A sloping plastic control deck sits on top of a driverless truck, and four of these hold its rear edge to the steel bulkhead behind. That makes 1,600 a year.

Take the bulkhead's front face as datum, with heights from the floor. An M5 screw comes down through the deck, square to its surface, and meets the deck's underside 47 mm ahead of the bulkhead at a height of 1,299 mm. The underside rises toward the bulkhead at 25.5°. The deck's own rear wall hangs down to 1,271 mm just in front of the bulkhead, so the bracket has to get past below it.

People lean on the deck and hit its stop buttons: allow 500 N down on each bracket. The bulkhead is 8 mm weldable steel and is painted with everything on it.

The deck's rear wall blocks the straight way back, so the bracket is a cranked lug. It stands up under the deck, drops below the wall and meets the bulkhead between 1,207 and 1,257 mm, 14 mm under the wall's edge.

It is laser-cut from 12 mm S355 and welded to the bulkhead by its 50 mm rear edge. Cutting it flat puts the slope into the outline: the top edge lies at 25.5° and supports the deck over 22 mm. The screw goes into that edge, in an M5 thread 14 mm deep and square to the slope. Twelve millimetres leaves 3.5 mm of steel on each side of the thread.

500 N at 47 mm is 23.5 N m, about 5 MPa at the weld's section and under 10 MPa where the crank is narrowest. The thread sets the thickness, and the load does not.

The part in build123d (millimetres):

```python
"""Deck bracket, drawn lying flat: x runs back to the bulkhead, whose front face is at x = 262, and y is the height from the floor."""

import math
from collections import namedtuple
from functools import cache
from build123d import *

SEAM_X = 262
SEAM_GAP = 0.5
DECK_X, DECK_Z, DECK_TILT, DECK_T = 34, 1200, 17.5, 3
DECK_RISE = 15
DECK_WEDGE = 8
DECK_SCREW_U = 204
BRACKET_T = 12
PITCH = {3: 0.5, 4: 0.7, 5: 0.8, 6: 1, 8: 1.25, 10: 1.5, 12: 1.75, 16: 2}
Z = Vector(0, 0, 1)
CUT = Mode.SUBTRACT


def sin(angle):
    return math.sin(math.radians(angle))


def cos(angle):
    return math.cos(math.radians(angle))


def tan(angle):
    return math.tan(math.radians(angle))


def outline(points, plane=Plane.XY):
    """A closed sketch through the points; a third number rounds that corner."""
    area = sum(a[0] * b[1] - b[0] * a[1] for a, b in zip(points, [*points[1:], points[0]]))
    with BuildSketch(plane) as sketch:
        Polygon(*[p[:2] for p in (points if area > 0 else points[::-1])], align=None)
        for u, v, radius in (p for p in points if len(p) > 2 and p[2]):
            fillet(sketch.vertices().sort_by_distance((u, v, 0))[0], radius)
    return sketch.sketch


def prism(points, thickness, plane=Plane.XY, mode=Mode.ADD):
    extrude(outline(points, plane), thickness, dir=plane.z_dir, mode=mode)


def rod(at, along, d, length, mode=Mode.ADD):
    with Locations(Plane(at, z_dir=along)):
        Cylinder(d / 2, length, align=(Align.CENTER, Align.CENTER, Align.MIN), mode=mode)


def turned(profile, at=(0, 0, 0), along=Z, mode=Mode.ADD):
    """A body of revolution from its (radius, height) profile."""
    frame = Plane(at, z_dir=along)
    revolve(outline(profile, Plane(at, x_dir=frame.x_dir, z_dir=-frame.y_dir)), Axis(at, along), mode=mode)


Drilled = namedtuple("Drilled", "at along d depth thread pitch sink ream blind", defaults=(0, 0, 0, False, False))


def tapped(at, along, screw, length, blind=False, pitch=0):
    pitch = pitch or PITCH[screw]
    return Drilled(Vector(at), along, screw, length + 3 * pitch * blind, length, pitch, blind=blind)


def drill(holes):
    for hole in holes:
        rod(hole.at, hole.along, hole.d, hole.thread or hole.depth, CUT)
        if hole.blind:
            r = (hole.d - hole.pitch) / 2
            turned([(0, 0), (r, 0), (r, hole.depth), (0, hole.depth + r / tan(59))], hole.at, hole.along, CUT)
        if hole.sink:
            turned([(0, 0), (hole.sink / 2, 0), (0, hole.sink / 2)], hole.at, hole.along, CUT)


def trim_top(x):
    return DECK_Z + (x - DECK_X) * tan(DECK_TILT) - SEAM_GAP


DECK_BASE = Pos(DECK_X, 0, DECK_Z) * Rot(0, -DECK_TILT, 0)
DECK_FACE = Pos(0, 0, DECK_RISE) * Rot(0, -DECK_WEDGE, 0)
DECK_TOP = DECK_BASE * DECK_FACE
DECK_SLOPE = DECK_TILT + DECK_WEDGE


def under_deck(u):
    at = (DECK_TOP * Pos(u, 0, -DECK_T)).position
    return at.X, at.Z


BRACKET_HOLES = [tapped((*under_deck(DECK_SCREW_U), BRACKET_T / 2), Vector(sin(DECK_SLOPE), -cos(DECK_SLOPE)), 5, 14, blind=True)]


@cache
def make_deck_bracket():
    front, rear, seat = under_deck(DECK_SCREW_U - 11), under_deck(DECK_SCREW_U + 11), trim_top(SEAM_X) - 14
    with BuildPart() as part:
        prism([front, (front[0] + 12, seat - 10, 10), (SEAM_X, seat - 50), (SEAM_X, seat), (rear[0] + 10, seat, 6), rear], BRACKET_T)
        drill(BRACKET_HOLES)
    return part.part


result = make_deck_bracket()
```
